This is the middle layer of a small servo's case; it holds motor, sensor and gear shafts in line. Heights z are from the servo's base, y from its middle.

- Covers: meet it at z = 5.2 (23 × 12 mm) and z = 15.4. The lower has a rebate 22.2 × 11.2 mm, 0.6 deep, inside its edge. The upper has end-wall recesses 4.64 wide, 0.74 deep, out to y = ±11.23.
- Motor: y = -5.6, 10 mm across, 8 over flats, z = 1.6 to 13.6; boss 3.8 × 0.7.
- Sensor: y = 5.5, 9.2 across, flat 3.8 from its axis toward the motor, z = 9.6 to 13.2; bush 3 × 0.5, shaft 1.5, pushed sideways by 20 N.
- Gear pin: 1 mm, y = -0.2, foot at z = 11.9.
- First gear: on the pin, 9.24 across, z = 14.65 to 15.35. Second gear: on the sensor's shaft, from z = 15.7.
- Circuit board: 9.8 wide, y = -1.2 to 10.4, notched round the two screws at +y; top at z = 4.6.
- Four 1.2 mm screws pass at x = ±4.5, y = ±10.
- Lead: three 1.1 mm cores, leaving at +y on z = 4.6.

We need 100,000 a year.

The motor and sensor enter from below and the gears from above, so the part is a tube with a deck across it. It is moulded in unfilled nylon, cored from both ends, with 0.8 mm walls and 0.5° draft. Nylon also serves as the shaft's bearing.

The deck is 1.2 mm thick, and 0.8 mm over the motor. The pin's seat is 0.97 mm in bore and 2.7 mm deep, helped by a block below. That block's face also keys the sensor's flat.

The sensor's shaft runs in a 1.53 mm bore. A saddle carries this bore up to 0.05 mm under the second gear: 20 / (1.5 × 1.9) = 7 MPa. The saddle spans only 240°, because the first gear sweeps through the open side.

A partition and an end rib key the motor's flats. Partition and side ribs end at z = 4.6 and stop the board. Two tongues fill the upper cover's recesses with 0.02 mm play a side. The lead's notch is 0.25 mm lower than the cores and grips them.

The model, in CadQuery:

```python
"""Middle case."""

from math import cos, radians, sin, tan
import cadquery as cq

CASE_W, CASE_L, CASE_R = 12, 23, 0.8  # at the lower seam, where it is widest
LOWER_SEAM = 5.2
UPPER_SEAM = 15.4
DRAFT = 0.5
SEAM_BREAK = 0.12
WALL, ROOT_R = 0.8, 0.25  # and the radius of inside corners
STEP_W, STEP_H = 0.4, 0.6  # stepped edge at the lower seam
DECK_UNDER, DECK_TOP, MOTOR_FACE = 13.2, 14.4, 13.6  # the deck lies below the upper seam, and is thinner over the motor
TONGUE_W, TONGUE_T, TONGUE_H = 4.6, 0.6, 0.7  # one on each end wall locates the top cover
SLIP, LEAD_IN = 0.05, 0.15  # play a side at spigots and pockets, and their chamfer
CLOSE_FIT = 0.02  # on the diameter of the seats that set the gears' centres
OUTPUT_Y, PIN_Y = 5.5, -0.2
MOTOR_Y = -5.6
SCREW_X = 4.5
SCREW_Y = 10
POST_R = 1.45
SCREW_CLEAR = 1.3
SCREW_WAIST = 10
RUN = 0.03
END_PLAY, WHEEL_GAP = 0.05, 0.35  # at each thrust face, and between wheels that overlap
FACE_1 = 0.7
GEAR_1_Z = DECK_TOP + 0.25
GEAR_2_Z = GEAR_1_Z + FACE_1 + WHEEL_GAP
PIN_D = 1
PIN_Z = 11.9
PIN_GRIP = 0.03
PIN_BOSS_D = 2.6
PIN_BLOCK_W = 3
SADDLE_D = 3.6
SADDLE_ANGLE = 240
MOTOR_D = 10
MOTOR_FLATS = 8
MOTOR_L = 12
MOTOR_BOSS_D = 3.8
MOTOR_Z = MOTOR_FACE - MOTOR_L
POT_FLAT = 3.8
POT_BUSH_D = 3
POT_BUSH_H = 0.5
POT_SHAFT_D = 1.5
BOARD_TOP = LOWER_SEAM - STEP_H
RIB_X, RIB_Y, RIB_T = 4.4, 8.25, 0.7
CORE_D, LEAD_PINCH = 1.1, 0.25  # the case squeezes the insulation, which relieves the solder joints
SCREWS = [(sx * SCREW_X, sy * SCREW_Y) for sy in (1, -1) for sx in (1, -1)]


def level(z, y=0):
    return cq.Workplane("XY", origin=(0, y, z))


def lean(height):
    """How far a drafted wall moves in over this height."""
    return abs(height) * tan(radians(DRAFT))


def drafted(outline, z, height):
    """The outline at height z raised by height (lowered, if negative), its walls leaning in by the draft."""
    prism = level(z).placeSketch(outline).extrude(abs(height), taper=DRAFT)
    return prism if height > 0 else prism.mirror("XY", (0, 0, z))


def case_outline(inset=0):
    """The case seen from above at the lower seam, or a line inside it by inset."""
    return cq.Sketch().rect(CASE_W - 2 * inset, CASE_L - 2 * inset).vertices().fillet(CASE_R - inset)


def room_outline(z):
    """The inside of the case at height z, with a screw post in each corner."""
    less = WALL + lean(z - LOWER_SEAM)
    half_w, half_l = CASE_W / 2 - less, CASE_L / 2 - less
    x, y = SCREW_X - POST_R, SCREW_Y - POST_R
    points = [
        (half_w, -y), (half_w, y), (x, y), (x, half_l),
        (-x, half_l), (-x, y), (-half_w, y), (-half_w, -y),
        (-x, -y), (-x, -half_l), (x, -half_l), (x, -y),
        (half_w, -y),
    ]
    post_corners = cq.selectors.BoxSelector((-x - 0.1, -y - 0.1, -1), (x + 0.1, y + 0.1, 1))
    return (
        cq.Sketch()
        .polygon(points)
        .vertices(-post_corners)
        .fillet(2 * ROOT_R)
        .reset()
        .vertices(post_corners)
        .fillet(POST_R)
        .reset()
    )


def room(z, depth):
    """A drafted hollow with a rounded floor."""
    hollow = drafted(room_outline(z), z, depth)
    return hollow.faces(">Z" if depth > 0 else "<Z").edges().fillet(ROOT_R)


def polar(r, angle):
    return r * cos(radians(angle)), r * sin(radians(angle))


def mouth(d, y, z, way=1):
    """The lead-in of a bore that opens downward at height z (upward, if way is -1)."""
    return cq.Solid.makeCone(d / 2 + LEAD_IN, d / 2, LEAD_IN, cq.Vector(0, y, z), cq.Vector(0, 0, way))


def motor_pocket():
    """It bites into the two posts at that end, which guide the can."""
    spread = lean(MOTOR_L)
    can = level(MOTOR_Z, MOTOR_Y).circle(MOTOR_D / 2 + SLIP + spread).extrude(MOTOR_L, taper=DRAFT)
    flats = (
        level(MOTOR_Z, MOTOR_Y)
        .rect(2 * MOTOR_D, MOTOR_FLATS + 2 * (SLIP + spread))
        .extrude(MOTOR_L, taper=DRAFT)
    )
    return can.intersect(flats)


def lead_notch():
    """Where the lead is pinched at the lower seam."""
    return level(BOARD_TOP, CASE_L / 2 - WALL / 2).rect(3 * CORE_D + LEAD_PINCH, 2 * WALL).extrude(CORE_D - LEAD_PINCH)


def tongues():
    """On the end walls at the upper seam, flush with their inner faces."""
    outer = CASE_L / 2 - lean(UPPER_SEAM - LOWER_SEAM) - WALL + TONGUE_T
    return level(UPPER_SEAM).rect(TONGUE_W, 2 * outer).extrude(TONGUE_H).faces(">Z").edges().chamfer(LEAD_IN)


inside = CASE_W - WALL - STEP_W  # ribs end within the side walls
case = drafted(case_outline(), LOWER_SEAM, UPPER_SEAM - LOWER_SEAM)
case = case.faces("<Z").edges().chamfer(SEAM_BREAK)
case = case.faces(">Z").edges().chamfer(SEAM_BREAK / 2)

# Spigot into the bottom cover, tongues into the top cover, and the well of the gear deck
case = case.union(level(BOARD_TOP).placeSketch(case_outline(STEP_W + SLIP)).extrude(STEP_H))
case = case.faces("<Z").edges().chamfer(SEAM_BREAK)
case = (
    case.union(tongues())
    .cut(room(UPPER_SEAM, DECK_TOP - UPPER_SEAM))
    .cut(level(UPPER_SEAM).placeSketch(room_outline(UPPER_SEAM)).extrude(TONGUE_H))
    .cut(room(BOARD_TOP, DECK_UNDER - BOARD_TOP))
    .cut(motor_pocket())
)

# Partition and end rib key the motor's flats; partition and side ribs stop the board from above
swell = lean(MOTOR_FACE - BOARD_TOP)
flat = MOTOR_FLATS / 2 + SLIP + swell
end_rib = CASE_L / 2 - WALL * 0.75 + MOTOR_Y - flat
side_rib_x = (RIB_X + inside / 2 - swell) / 2
ribs = (
    level(BOARD_TOP)
    .moveTo(0, MOTOR_Y + flat + WALL / 2)
    .rect(inside - 2 * swell, WALL)
    .moveTo(0, MOTOR_Y - flat - end_rib / 2)
    .rect(RIB_T, end_rib)
    .pushPoints([(-side_rib_x, RIB_Y), (side_rib_x, RIB_Y)])
    .rect(inside / 2 - swell - RIB_X, RIB_T)
    .extrude(MOTOR_FACE - BOARD_TOP, taper=-DRAFT)
)
case = case.union(ribs)

# Block for the gear pin, whose face keys the potentiometer's flat
block_from, block_to = MOTOR_Y + flat + 0.1, OUTPUT_Y - POT_FLAT - SLIP
block = cq.Sketch().rect(PIN_BLOCK_W, block_to - block_from).vertices().fillet(0.3)
case = case.union(
    drafted(block, DECK_UNDER, PIN_Z - WALL - DECK_UNDER).translate((0, (block_from + block_to) / 2, 0))
)

# Thrust face under the first gear; the saddle carries the second, and bears the sensor's shaft close under it
case = case.union(level(DECK_TOP, PIN_Y).circle(PIN_BOSS_D / 2).extrude(GEAR_1_Z - END_PLAY - DECK_TOP))
saddle = (
    level(DECK_TOP, OUTPUT_Y)
    .moveTo(0, 0)
    .lineTo(*polar(SADDLE_D / 2, 90 - SADDLE_ANGLE / 2))
    .threePointArc((0, SADDLE_D / 2), polar(SADDLE_D / 2, 90 + SADDLE_ANGLE / 2))
    .close()
    .extrude(GEAR_2_Z - END_PLAY - DECK_TOP)
)
case = case.union(saddle)

# Seats of pin, motor and potentiometer, the shaft's bearing, and the screws' holes
case = case.cut(level(PIN_Z, PIN_Y).circle((PIN_D - PIN_GRIP) / 2).extrude(GEAR_1_Z - PIN_Z))
case = case.cut(mouth(PIN_D - PIN_GRIP, PIN_Y, GEAR_1_Z - END_PLAY, -1))
for y, d, start, end in ((MOTOR_Y, MOTOR_BOSS_D + CLOSE_FIT, MOTOR_FACE, DECK_TOP),
                         (OUTPUT_Y, POT_BUSH_D + 2 * SLIP, DECK_UNDER, DECK_UNDER + POT_BUSH_H + SLIP),
                         (OUTPUT_Y, POT_SHAFT_D + RUN, DECK_UNDER + POT_BUSH_H + SLIP, GEAR_2_Z)):
    case = case.cut(level(start, y).circle(d / 2).extrude(end - start)).cut(mouth(d, y, start))
for x, y in SCREWS:
    for height, way in ((UPPER_SEAM - SCREW_WAIST, 1), (SCREW_WAIST - BOARD_TOP, -1)):
        case = case.cut(
            cq.Solid.makeCone(
                SCREW_CLEAR / 2,
                SCREW_CLEAR / 2 + lean(height),
                height,
                cq.Vector(x, y, SCREW_WAIST),
                cq.Vector(0, 0, way),
            )
        )
case = case.cut(lead_notch())

result = case
```
